We need a joint between a small motor and the metal leg that carries it, 12,000 a year. The motor's can has a flat 12.6 mm wide between its rounded corners. Measured along the can from its shaft end, this flat faces the leg from 1.9 to 25 mm. The leg is 18 mm wide, centred on the flat and parallel to it. Neither face is machined.

The joint must hold the 19 g motor in place by itself while the user puts a strap round both. After that the strap, 3 mm wide and centred 7.7 mm from the shaft end, does the clamping, and the joint only has to stop the can from creeping. The gap is yours to choose, up to 1.5 mm. Users are schoolchildren with no glue and no tools for this step. Dry, indoors.

Children without glue need something that sticks at once, so I use double-sided foam tape. At 1 mm it is thick enough to follow two unmachined faces, and it stays inside the 1.5 mm gap.

The flat sets the outline. A width of 11 mm leaves 0.8 mm to the can's rounded corners on each side, so the whole pad bears. A length of 19 mm leaves 4 mm of the shared 23 mm for careless placing, and centred there the pad still lies under the strap. The area is about 208 mm². The motor weighs 0.19 N, so the tape carries less than 1 kPa until the strap is on.

The corners are rounded to 1 mm, because a sharp corner is where a pad starts to peel. A flat shape with one outline can be cut from the roll on a steel-rule die, which is cheap enough for 12,000 a year.

CAD program (build123d, mm):

```python
"""Adhesive pad."""

from build123d import *

PAD_L = 19
PAD_W = 11
PAD_T = 1
PAD_R = 1

with BuildPart() as pad:
    with BuildSketch():
        RectangleRounded(PAD_L, PAD_W, PAD_R)
    extrude(amount=PAD_T)

result = pad.part
```
